On each side of a concrete mixer a block carries the drum's trunnion on top of a box post. From the tilt axis, the post's open top is 25 mm down; inside it measures 46 mm across the axis and 36 mm along it, with a weld bead down the middle of one 46 mm wall, and an M8 bolt crosses it 42 mm below the axis. The journal is 34.7 mm in diameter, and two circlips leave 45.6 mm for the block, from 21.3 mm inboard of the post's centre plane to 24.3 mm outboard. A plate bolts against the outer face, 24 mm outboard of that plane, with two M8 bolts 38 mm either side of the axis. The load is 1,000 N down, plus 40 Nm about the axis through the plate. The drum tilts by hand, among grit and water, and 8,000 blocks are needed a year.

A slow, gritty journal suits plain cast iron: 1,000 N on 34.7 × 45 mm is only 0.64 MPa. Sand casting gives the boss, two ears and the shank in one piece, with 1.2° of draft, and 2.4° on the ears. Only the bore, outer face, shoulder, shank and holes are machined.

The bore is 35 mm, 0.3 mm over the journal, and the body 45 mm long, so the circlips locate it without binding. Sand casting can miss the raw length of 46.5 mm by 1 mm, but the outer face is cut to 45 mm from the cast inner end. That takes off 0.5 to 2.5 mm, and leaves 0.6 mm between the circlips for the roughness of the cast end. The ears are 9 mm thick. The 40 Nm puts about 530 N on each of their bolts.

The shank is 45 × 34.2 mm and 42 mm long. The 1.8 mm of play along the axis lets the outer face line up with what is bolted to it. A 2.5 mm chamfer leads the shank in. A flute 1.2 mm deep on both broad sides clears the weld bead, whichever way round the post stands. The shoulder, not the bolt, carries the weight.

The model, in CadQuery:

```python
"""Bearing block: y is up and z runs outboard along the tilt axis, from the ears' outer face, 24 mm outboard of the post's centre plane."""

import math

import cadquery as cq

CAST_DRAFT = 1.2
CAST_STOCK = 1.5
M8_HOLE = 9
POST_X = 381
POST_W = 40
POST_D = 50
POST_WALL = 2
POST_DROP = 25
EAR_X, EAR_Y, EAR_T, EAR_R, BLOCK_L, BLOCK_R = 405, 38, 9, 12, 45, 22.5
SHANK_L, SHANK_PLAY, SHANK_BOLT, SHANK_NOSE = 42, 1, 42, 2.5  # enters the smallest EN 10219 tube, whose walls the bolt draws in
SHANK_FLOAT = 1.8  # its play along the tilt axis, so that the ears can line up with the plate bolted to them
SEAM_D, SEAM_DEPTH = 16, 1.2  # flutes for the tube's inner weld bead
TRUNNION_D = 35


def boss_outline(z, inset):
    """Outline of the boss at a height, drawn in by the draft."""
    foot, r = -POST_DROP - CAST_STOCK - 1, BLOCK_R + 0.5
    lean = math.atan2(POST_D / 2 + 1 - r, -foot)
    reach = r * math.cos(lean) - inset  # from the axis square to the leaning side
    turn = lean - math.acos(reach / (r - inset))  # where the side meets the arc
    x, y = (r - inset) * math.cos(turn), (r - inset) * math.sin(turn)
    foot_y = foot + inset
    foot_x = (reach - foot_y * math.sin(lean)) / math.cos(lean)
    return (
        cq.Workplane("XY", origin=(0, 0, z))
        .moveTo(-x, y)
        .lineTo(-foot_x, foot_y)
        .lineTo(foot_x, foot_y)
        .lineTo(x, y)
        .threePointArc((0, r - inset), (-x, y))
        .close()
        .val()
    )


def block_casting():
    """Boss and ears as cast, with stock on the ears' face and the shoulder."""
    r = BLOCK_R + 0.5
    inset = (BLOCK_L + CAST_STOCK) * math.tan(math.radians(CAST_DRAFT))
    boss = cq.Workplane(
        obj=cq.Solid.makeLoft([boss_outline(CAST_STOCK, 0), boss_outline(-BLOCK_L, inset)])
    )
    ears = (
        cq.Workplane("XY", origin=(0, 0, CAST_STOCK))
        .slot2D(2 * EAR_Y + 2 * EAR_R, 2 * EAR_R)
        .extrude(-EAR_T - CAST_STOCK, taper=2 * CAST_DRAFT)
    )
    roots = cq.selectors.BoxSelector((-r - 1, -r, -EAR_T - 0.01), (r + 1, r, -EAR_T + 0.01))
    return boss.union(ears).edges(roots).fillet(2)


SHANK = (0, -POST_DROP, POST_X - EAR_X)
SHANK_SIZE = POST_D - 2 * POST_WALL - SHANK_PLAY, POST_W - 2 * POST_WALL - SHANK_FLOAT, 4

# machined ears' face and shoulder
machined = cq.Workplane("XY", origin=(0, -POST_DROP, -100)).box(200, 100, 100, centered=(True, False, False))

seams = (
    cq.Workplane("XZ", origin=SHANK)
    .rarray(1, SHANK_SIZE[1] + SEAM_D - 2 * SEAM_DEPTH, 1, 2)
    .circle(SEAM_D / 2)
    .extrude(SHANK_L)
)
shank = (
    cq.Workplane("XZ", origin=SHANK)
    .rect(SHANK_SIZE[0], SHANK_SIZE[1])
    .extrude(SHANK_L)
    .edges("|Y")
    .fillet(SHANK_SIZE[2])
    .faces("<Y")
    .edges()
    .chamfer(SHANK_NOSE)
    .cut(seams)
)

holes = (
    cq.Workplane("XY")
    .circle(TRUNNION_D / 2)
    .pushPoints([(-EAR_Y, 0), (EAR_Y, 0)])
    .circle(M8_HOLE / 2)
    .extrude(-2 * BLOCK_L)
)
bolt_hole = (
    cq.Workplane("YZ", origin=(-POST_D, -SHANK_BOLT, POST_X - EAR_X))
    .circle(M8_HOLE / 2)
    .extrude(2 * POST_D)
)

result = block_casting().intersect(machined).union(shank).cut(holes).cut(bolt_hole)
```
